- Job: carry a robot's wrist from its elbow, and house the wrist's drive.
- Datum: the elbow's axis at its seam. The link sits on an 82.98 mm hub and stops 19 mm in from the seam. The hub has slots for two 6 mm dowels on a 63 mm circle, and five radial M4 threads 7 mm from the seam. Neighbour's skin: 96 mm.
- The wrist's axis is parallel, 324 mm away. Its seam faces the same way and stands 22 mm further out. Neighbour's skin: 90 mm.
- Each seam is a 1.7 mm gap, filled by a felt ring, and depths count from its middle. Notches in the rims on both sides take a 3.175 mm pin when the axis is at zero.
- Wrist drive: 70 mm pilot, 83 mm flange seated 14 mm behind its seam, eight M3 on 76.5. Its board lies 90.5 to 92 mm behind the seam and must be reachable.
- A plastic cover closes the back, 70 mm behind the elbow's seam. It has end lips of radius 38 and 37 mm, and M3 screws at 68, 162 and 256 mm.
- Two M4 clips hold the wires along the back.
- Elbow torque: 41 N m steady, 107 N m peak. 500 a year.

One casting has to give two bends, a hollow for the drive and a stiff beam between them, so I sand cast A356 round a single core. The tube is 90 mm across with 4 mm walls.

The cover's plane lies well behind the tube's middle, so most of the round section stays metal. A web, 4.5 mm thick at its middle, closes it into a D from 60 to 264 mm along. Beyond the web, windows open at both joints, and the wrist's board lies right at one of them. The web also takes the threads for the cover and the wire clips.

At the elbow a bored seat centres the link on its hub. Two lugs inside hold the dowels, which take the torque: 107 / 0.063 = 1.7 kN each at peak. The five radial screws, countersunk in the skin, then only keep the link on. Both seats are bored in one set-up, so that the axes stay parallel.

CAD program (build123d, mm):

```python
"""Forearm. X points out of both seams, and Y from the elbow's axis (3) to the wrist's (4). The origin lies on the elbow's axis, 54 mm behind its seam."""

import functools
import math
from dataclasses import dataclass
from build123d import *

SHOULDER_HEIGHT = 220  # axis 2 above the foot
UPPER_LENGTH = 266  # axis 2 to axis 3
FORE_LENGTH = 324  # axis 3 to axis 4
SHOULDER_DROP, SHOULDER_LEG = 64, 62  # from the shoulder's corner to the seams of axes 1 and 2
UPPER_LEG = 83  # from the upper arm's centre line to the seams of axes 2 and 3
FORE_LEG_3, FORE_LEG_4 = 54, 76  # from the forearm's centre line to the seams of axes 3 and 4
WRIST_LEG_4, WRIST_LEG_5 = 84, 88  # from the wrist elbow's corner to the seams of axes 4 and 5
HEAD_LEG_5, HEAD_LEG_6 = 58, 64  # from the head's centre to the seams of axes 5 and 6
SHOULDER_R = 54
ELBOW_R = 48
FORE_R = 45
WRIST_R = 40.5
THROAT = 6  # radius inside each bend
FORE_FULL = 0.97
WALL = 4
CAST_DRAFT = 2
STOCK = 2.5  # left on the castings' seats
SEAM = 1.7
UPPER_SPLIT, FORE_SPLIT = 2, -16  # x of the covers' seams
WEB, WINDOW = 4.5, 60  # the web closes each arm's section between the windows at its joints
WELLS = (WINDOW + 8, FORE_LENGTH / 2, FORE_LENGTH - WINDOW - 8)
FORE_LIPS = (38, 37)
LIP_PLAY = 0.3
REBATE = 3
UPPER_CLIPS, FORE_CLIPS, CLIP_Z = (95, UPPER_LENGTH - 95), (84, FORE_LENGTH - 120), 13
MARK_D, MARK_DEPTH, MARK_LENGTH = 3.175, 1.2, 3  # a gauge pin lies in a notch on each side of a seam when the axis is at zero
MARK_ANGLES = (162, 18, 162, 18, 18, 0)
BASE_HEIGHT = SHOULDER_HEIGHT - SHOULDER_DROP
DOWEL = 6
DOWEL_DEPTH = 7
TOOL_SOCKET_CLOCK = 110  # an angle that only axis 6 uses
PITCH = {2: 0.4, 2.5: 0.45, 3: 0.5, 4: 0.7, 5: 0.8, 6: 1}
CLEARANCE = {2.5: 2.9, 3: 3.4, 4: 4.5, 5: 5.5, 6: 6.6}
SUNK_HEAD = 2.24  # ISO 10642, in diameters
SUNK = 0.2  # countersunk heads lie this far under the skin
MOUNT_T, LEDGE = 6, 13  # the gear ring's flange, and the ledge in the link that it is screwed to
HOUSING_FLOOR = 2
BUSH_WALL = 1.5
MOTOR_WALL = 11
TRACK_RELIEF = 0.05  # the seal's track is so much under the bearing's bore
STACK_GAP = 3
REAR_T = 6.5
REAR_BOSS = 1.5
BRAKE_T = 11
STANDOFF = 10
BOARD_T = 1.6
RING_HUB = 3
RING_T = 1
RING_GAP = 0.75
RADIAL_N = 5
RADIAL_START = 270
LUG_R, LUG_WALL = 8.5, 3  # lugs in a link for the two dowels that take the hub's torque


@dataclass(frozen=True)
class Size:
    """One of the three sizes of drive. A screw circle is (thread, count, pitch circle, screw length)."""
    name: int
    torque: tuple  # of the gear: rated, repeated peak
    skin: float  # radius at the seam
    hub: float  # spigot for the next link, and the gear ring's flange
    pilot: float  # seat in the drive's own link
    front: float  # z of the output face
    hub_t: float
    rim: float  # z where the next link stops on the hub
    radial: tuple  # thread, z
    dowel_pcd: float
    bearing: tuple  # crossed rollers: bore, race, outside, width
    rollers: tuple  # diameter, z, tilting moment allowed
    spline: tuple  # pitch diameter, pilot, outside, width
    cup: tuple  # boss diameter, length, bore
    motor: tuple  # outside, air gap diameter, rotor bore, stack, end winding
    motor_torque: float
    torque_per_amp: float
    ball: tuple  # rotor bearings: name, bore, outside
    seal: tuple  # outside, width
    tube: tuple  # bore, outside, tail
    tail: float  # how far it stands over the driver
    brake: tuple  # outside, screw circle, torque
    rings: tuple  # encoder rings' outsides: output, motor
    lead_r: float
    hub_screws: tuple
    cup_screws: tuple
    gear_screws: tuple
    mount_screws: tuple
    rear_pcd: float
    board_pcd: float

    z_back = property(lambda s: s.front - s.bearing[3])  # rear of the output bearing
    z_mount = property(lambda s: min(s.z_back, -8))  # its screw heads stay clear of the hub's lip
    z_ledge = property(lambda s: s.z_mount - MOUNT_T)
    z_motor = property(lambda s: s.z_back - s.cup[1])  # front of the motor housing
    z_spline = property(lambda s: s.z_motor + s.spline[3])
    z_seal = property(lambda s: s.z_motor - HOUSING_FLOOR - s.seal[1])
    z_wall = property(lambda s: s.z_motor - MOTOR_WALL)
    z_stack = property(lambda s: s.z_wall - STACK_GAP)
    z_pocket = property(lambda s: s.z_stack + s.motor[4] + 1)
    z_plate = property(lambda s: s.z_stack - s.motor[3] - s.motor[4] - 1)  # inner face of the rear flange
    z_rear = property(lambda s: s.z_plate + REAR_BOSS)
    z_brake = property(lambda s: s.z_rear - REAR_T)
    z_end = property(lambda s: s.z_brake - BRAKE_T)
    z_ring = property(lambda s: s.z_end - 0.5)  # shoulder for the motor's encoder ring
    z_track = property(lambda s: s.z_ring - RING_HUB - RING_GAP - RING_T)  # face of both rings
    z_board = property(lambda s: s.z_end - STANDOFF)
    z_tube = property(lambda s: s.z_board - BOARD_T - s.tail)
    z_hub = property(lambda s: s.front + s.hub_t)
    z_lug = property(lambda s: s.z_hub + 0.5 * (s.z_hub > s.rim))
    z_gear_screw = property(lambda s: s.z_motor - 1.5 * s.gear_screws[0] + s.gear_screws[3])
    flats = property(lambda s: s.ball[1] - 2.5)  # across the two that drive the brake's hub
    track = property(lambda s: s.ball[1] - TRACK_RELIEF)
    bush_r = property(lambda s: s.tube[2] / 2 + BUSH_WALL)
    ring_bore = property(lambda s: s.ball[1] - 3)
    reader_r = property(lambda s: s.rings[1] / 2 + RING_GAP + 1)


LARGE = Size(25, (87, 204), SHOULDER_R, hub=100, pilot=85, front=13, hub_t=7, rim=13, radial=(4, 7), dowel_pcd=72, bearing=(20, 60, 85, 18), rollers=(5, 1.5, 230),
             spline=(63.5, 67, 85, 10), cup=(40, 34, 20), motor=(70, 51, 40, 18, 5), motor_torque=1.25, torque_per_amp=0.2, ball=(6705, 25, 32),
             seal=(32, 4), tube=(15, 18, 17), tail=0.9, brake=(71, 64, 1.5), rings=(29, 39), lead_r=32, hub_screws=(6, 8, 42, 16),
             cup_screws=(6, 8, 30, 12), gear_screws=(4, 12, 75, 50), mount_screws=(4, 8, 93, 14), rear_pcd=77, board_pcd=49)
MEDIUM = Size(20, (52, 107), FORE_R, hub=83, pilot=70, front=13, hub_t=6, rim=19, radial=(4, 7), dowel_pcd=63, bearing=(16, 46, 70, 14), rollers=(3, 6, 91),
              spline=(50.8, 54, 70, 7.5), cup=(32, 29, 16), motor=(60, 43, 33, 15, 4.5), motor_torque=0.75, torque_per_amp=0.18, ball=(6704, 20, 27),
              seal=(26, 4), tube=(11, 14, 13), tail=4, brake=(56, 49, 0.8), rings=(29, 39), lead_r=26, hub_screws=(5, 8, 34, 12),
              cup_screws=(5, 8, 24, 12), gear_screws=(3, 12, 62, 40), mount_screws=(3, 8, 76.5, 12), rear_pcd=64.5, board_pcd=49)
SMALL = Size(17, (24, 54), WRIST_R, hub=74, pilot=61, front=5, hub_t=6, rim=11, radial=(3, 6), dowel_pcd=55, bearing=(11, 40, 62, 13), rollers=(3, -1.5, 55),
             spline=(43.2, 48, 60, 6.5), cup=(27.2, 26.5, 10), motor=(50, 35, 26, 8, 4), motor_torque=0.25, torque_per_amp=0.15, ball=(6703, 17, 23),
             seal=(23, 3), tube=(7, 10, 9), tail=5.5, brake=(48, 42, 0.3), rings=(22, 32), lead_r=22, hub_screws=(4, 6, 23, 12),
             cup_screws=(5, 6, 19, 12), gear_screws=(3, 12, 54, 40), mount_screws=(3, 6, 68, 12), rear_pcd=55, board_pcd=42)
SIZES = (LARGE, LARGE, MEDIUM, MEDIUM, SMALL, SMALL)  # axes 1 to 6


def seam(origin, output, plugs):
    """A joint's frame in a link: Z toward the output, Y the way the driver's plugs, or the link's throat, lie."""
    return Plane(origin, x_dir=Vector(plugs).cross(Vector(output)), z_dir=output).location


X, Y, Z = Vector(1, 0, 0), Vector(0, 1, 0), Vector(0, 0, 1)
DRIVE_SEATS = (("Base", seam(Y * BASE_HEIGHT, Y, X)),
               ("Upper arm", seam(X * UPPER_LEG, X, Y)),
               ("Upper arm", seam((UPPER_LEG, UPPER_LENGTH), X, -Y)),
               ("Forearm", seam((FORE_LEG_4, FORE_LENGTH), X, -Y)),
               ("Wrist elbow", seam(X * WRIST_LEG_5, X, Y)),
               ("Head", seam(Y * HEAD_LEG_6, Y, X)))
HUB_SEATS = (("Shoulder", seam(Y * SHOULDER_DROP, -Y, X)),
             ("Shoulder", seam(X * SHOULDER_LEG, -X, Y)),
             ("Forearm", seam(X * FORE_LEG_3, -X, Y)),
             ("Wrist elbow", seam(Y * WRIST_LEG_4, -Y, X)),
             ("Head", seam(X * HEAD_LEG_5, -X, Y)),
             ("Tool flange", Location()))
HUB_SKINS = (SHOULDER_R, SHOULDER_R, ELBOW_R, FORE_R, WRIST_R, WRIST_R)
ZEROS = (-90, 180, 180, 180, -90, 90 - TOOL_SOCKET_CLOCK)  # from a drive's seat to its hub's, with the arm straight up
FLIP = Rot(0, 180, 0)


def slope(degrees):
    return math.tan(math.radians(degrees))


def eased(corners):
    """An outline in which each corner (u, v, c) is chamfered by c."""
    points = []
    for before, corner, after in zip(corners[-1:] + corners[:-1], corners, corners[1:] + corners[:1]):
        if len(corner) == 2:
            points.append(corner)
        else:
            for other in (before, after):
                share = corner[2] / math.dist(other[:2], corner[:2])
                points.append(tuple(corner[i] + (other[i] - corner[i]) * share for i in (0, 1)))
    return points


def turned(corners):
    """A half section (radius, z) revolved about Z."""
    with BuildPart() as part:
        with BuildSketch(Plane.XZ):
            Polygon(*eased(corners), align=None)
        revolve(axis=Axis.Z)
    return part.part


def ring(bore, outside, z0, z1, edge=0):
    cut = (edge,) if edge else ()
    return turned([(bore / 2, z0, *cut), (outside / 2, z0, *cut), (outside / 2, z1, *cut), (bore / 2, z1, *cut)])


def circle_of(count, pcd, z=0, start=0):
    return [Rot(0, 0, start + 360 * k / count) * Pos(pcd / 2, 0, z) for k in range(count)]


def screw_circle(screws, z, half_step=False):
    return circle_of(screws[1], screws[2], z, 180 / screws[1] * half_step)


def outward(count, radius, z, start):
    """Places round a barrel, each with its Z pointing out."""
    return [at * Rot(0, 90, 0) for at in circle_of(count, 2 * radius, z, start)]


def thread_depth(d, reach):
    """How deep a blind hole is tapped for a screw that reaches so far in."""
    return reach + 2 * PITCH[d]


@functools.cache
def tapped(d, reach):
    """A blind tapped hole below z = 0, with its core hole and the drill's point."""
    core, depth = (d - PITCH[d]) / 2, thread_depth(d, reach)
    floor = depth + 2 * PITCH[d]
    return turned([(0, 0), (d / 2, 0), (d / 2, -depth), (core, -depth), (core, -floor), (0, -floor - core * slope(20))])


@functools.cache
def dowel_hole():
    """A blind reamed hole (H7) below z = 0."""
    drilled, floor = DOWEL / 2 - 0.1, -DOWEL_DEPTH - 1
    return turned([(0, 0), (DOWEL / 2, 0), (DOWEL / 2, -DOWEL_DEPTH), (drilled, -DOWEL_DEPTH), (drilled, floor), (0, floor - drilled * slope(20))])


@functools.cache
def countersunk(d, depth):
    """A hole for a countersunk screw whose head lies SUNK below z = 0."""
    rim, hole = SUNK_HEAD * d / 2 + SUNK, CLEARANCE[d] / 2
    return turned([(0, 2), (rim + 2, 2), (hole, hole - rim), (hole, -depth), (0, -depth)])


def barrel(radius, start, end):
    way = Vector(end) - Vector(start)
    return Solid.make_cylinder(radius, way.length, Plane(start, x_dir=way.cross(Z), z_dir=way))


def drafted_block(x0, x1, y0, y1, half, draft):
    """A block from z = -half to half, whose sides lean out (+) or in (-) from the parting."""
    lean = half * slope(draft)
    with BuildPart() as block:
        for plane, low, high, mode in ((Plane.XZ, x0, x1, Mode.ADD), (Plane.YZ, y0, y1, Mode.INTERSECT)):
            with BuildSketch(plane):
                Polygon((low, 0), (low - lean, -half), (high + lean, -half), (high, 0), (high + lean, half), (low - lean, half), align=None)
            extrude(amount=2 * FORE_LENGTH, both=True, mode=mode)
    return block.part


def bend(rx, ry, full, wall):
    """The elbow from a leg of radius rx along X into one of radius ry along Y, less a wall: round at both ends, oval between."""
    px, py, rx, ry, pull = ry + THROAT, rx + THROAT, rx - wall, ry - wall, 0.55 * (THROAT + wall)
    throat = [(px, rx), (px - pull, rx), (ry, py - pull), (ry, py)]
    crown = [(px, -rx), (px - full * (px + ry), -rx), (-ry, py - full * (py + rx)), (-ry, py)]
    halves = [Face.make_bezier_surface([[(*a, 0), (*a, 2 * side * w), (*b, 2 * side * w), (*b, 0)] for a, b, w in zip(throat, crown, (rx, rx, ry, ry))],
                                       [[3, 1, 1, 3]] * 4) for side in (1, -1)]
    ends = [Face(Wire(Shell(halves).edges().filter_by(plane))) for plane in (Plane.YZ, Plane.XZ)]
    return Solid(Shell(halves + ends)).fix()


def c_link(radius, length, first, second, full, wall):
    """A tube along Y with a bend toward +X at each end; first and second are those ends' (radius, leg)."""
    past = 1 if wall > 0 else 0
    with BuildPart() as part:
        add(barrel(radius - wall, (0, first[0] + THROAT), (0, length - second[0] - THROAT)))
        for at, (end_r, leg) in ((Location(), first), (Pos(0, length) * Rot(180, 0, 0), second)):
            add(at * bend(end_r, radius, full, wall))
            add(at * barrel(end_r - wall, (radius + THROAT, 0), (leg - SEAM / 2 + past, 0)))
    return part.part


@functools.cache
def fore_skin(wall=0):
    return c_link(FORE_R, FORE_LENGTH, (ELBOW_R, FORE_LEG_3), (FORE_R, FORE_LEG_4), FORE_FULL, wall)


def drive_collar(s):
    """The metal that is cast into a mouth for a drive's seat."""
    mouth, bore, low = s.hub / 2 + 0.5 - STOCK, s.pilot / 2 - STOCK, s.z_ledge - LEDGE
    return turned([(mouth, 1), (mouth, s.z_ledge + STOCK + 1, 2), (bore, s.z_ledge + STOCK), (bore, low), (s.skin - 8, low - 2), (s.skin, low - 12), (s.skin, 1)])


def hub_collar(s):
    bore = s.hub / 2 - STOCK - 0.5
    return turned([(bore, -1), (bore, s.rim + 2), (s.skin, s.rim + 10), (s.skin, -1)])


def hub_lugs(s):
    tip = s.dowel_pcd / 2 - DOWEL / 2 - LUG_WALL
    return [at * turned([(0, 0), (LUG_R, 0, 1), (LUG_R + 3, s.skin - tip), (0, s.skin - tip)]) for at in outward(2, tip, s.z_lug + 3, 0)]


def hub_dowels(s, z):
    return circle_of(2, s.dowel_pcd, z)


def mark_places(link):
    """The zero notches on the faces of a link's mouths, each with its Z out of the link."""
    def place(axis, turn, z):
        return circle_of(1, 2 * (HUB_SKINS[axis] - MARK_DEPTH) + MARK_D, z, MARK_ANGLES[axis] + turn)[0]

    return ({axis: at * place(axis, ZEROS[axis], -SEAM / 2) for axis, _, at in seats(link, DRIVE_SEATS)}
            | {axis: at * place(axis, 0, SEAM / 2) * Rot(180, 0, 0) for axis, _, at in seats(link, HUB_SEATS)})


def marks(link):
    return [at * turned([(0, 0), (MARK_D / 2, 0), (MARK_D / 2, -MARK_LENGTH), (0, -MARK_LENGTH)]) for at in mark_places(link).values()]


def drive_bore(s):
    """Mouth, ledge and pilot bore (H7) for a drive."""
    mouth, bore, face, low = s.hub / 2 + 0.5, s.pilot / 2, -SEAM / 2, s.z_ledge - LEDGE - 2
    return turned([(0, face), (mouth + 0.5, face), (mouth, face - 0.5), (mouth, s.z_ledge), (bore, s.z_ledge), (bore, low), (0, low)])


def hub_bore(s):
    """The bore (H7) and shoulder for an output hub, and the faces of the lugs."""
    bore, face = s.hub / 2, SEAM / 2
    crown = [(crown_room(s), s.rim), (crown_room(s), s.z_lug)] if s.z_lug > s.rim else []
    return turned([(0, face), (bore + 0.5, face), (bore, face + 0.5), (bore, s.rim), *crown, (0, s.z_lug)])


def crown_room(s):
    return s.bearing[2] / 2 + 4


def seats(link, table):
    return [(axis, SIZES[axis], at) for axis, (name, at) in enumerate(table) if name == link]


def mount_places(s, z):
    return screw_circle(s.mount_screws, z, True)


def radial_places(axis, depth=0):
    return outward(RADIAL_N, HUB_SKINS[axis] - depth, SIZES[axis].radial[1], RADIAL_START)


def collars(link):
    return [at * drive_collar(s) for _, s, at in seats(link, DRIVE_SEATS)] + [at * hub_collar(s) for _, s, at in seats(link, HUB_SEATS)]


def lugs(link):
    return [at * lug for _, s, at in seats(link, HUB_SEATS) for lug in hub_lugs(s)]


def seat_cuts(link):
    """Bores, holes and zero notches at a link's mouths."""
    cuts = marks(link)
    for _, s, at in seats(link, DRIVE_SEATS):
        cuts += [at * drive_bore(s)] + [at * p * tapped(s.mount_screws[0], s.mount_screws[3] - MOUNT_T) for p in mount_places(s, s.z_ledge)]
    for axis, s, at in seats(link, HUB_SEATS):
        cuts += [at * hub_bore(s)] + [at * p * countersunk(s.radial[0], HUB_SKINS[axis] - s.hub / 2 + 1) for p in radial_places(axis)]
        cuts += [at * p * FLIP * dowel_hole() for p in hub_dowels(s, s.z_lug)]
    return cuts


def web(split, length, window=WINDOW):
    return drafted_block(split - 40, split + WEB, window, length - window, SHOULDER_R, CAST_DRAFT)


def on_web(split, y, z=0):
    """A place on an arm's web, with Z out of it and X across the arm, along the link's -Z."""
    return Plane((split, y, z), x_dir=-Z, z_dir=-X).location


def cover_ends(split, length):
    """On both axes of an arm, in the cover's seam, with Y toward the arm's end."""
    return on_web(split, 0), on_web(split, length) * Rot(0, 0, 180)


def rebates(split, length, radii):
    return [at * ring(r, 2 * (r + LIP_PLAY), -REBATE, 0) for at, r in zip(cover_ends(split, length), radii)]


CLIP_HOLE_X = 10
CLIPS = [("Upper arm", on_web(UPPER_SPLIT, y, CLIP_HOLE_X / 2)) for y in UPPER_CLIPS] + [("Forearm", on_web(FORE_SPLIT, y, CLIP_Z)) for y in FORE_CLIPS]


@functools.cache
def fore_room():
    with BuildPart() as room:
        add(fore_skin(WALL))
        add(collars("Forearm") + [web(FORE_SPLIT, FORE_LENGTH)], mode=Mode.SUBTRACT)
        add(lugs("Forearm"), mode=Mode.SUBTRACT)
    return room.part


with BuildPart() as part:
    add(fore_skin())
    add(fore_room(), mode=Mode.SUBTRACT)
    split(bisect_by=Plane.YZ.offset(FORE_SPLIT))
    add(seat_cuts("Forearm") + rebates(FORE_SPLIT, FORE_LENGTH, FORE_LIPS), mode=Mode.SUBTRACT)
    with Locations([at * Pos(CLIP_HOLE_X, 0) for link, at in CLIPS if link == "Forearm"]):
        Hole(2, 2 * WEB)
    with Locations([on_web(FORE_SPLIT, y) for y in WELLS]):
        Hole(1.5, 2 * WEB)

result = part.part
```
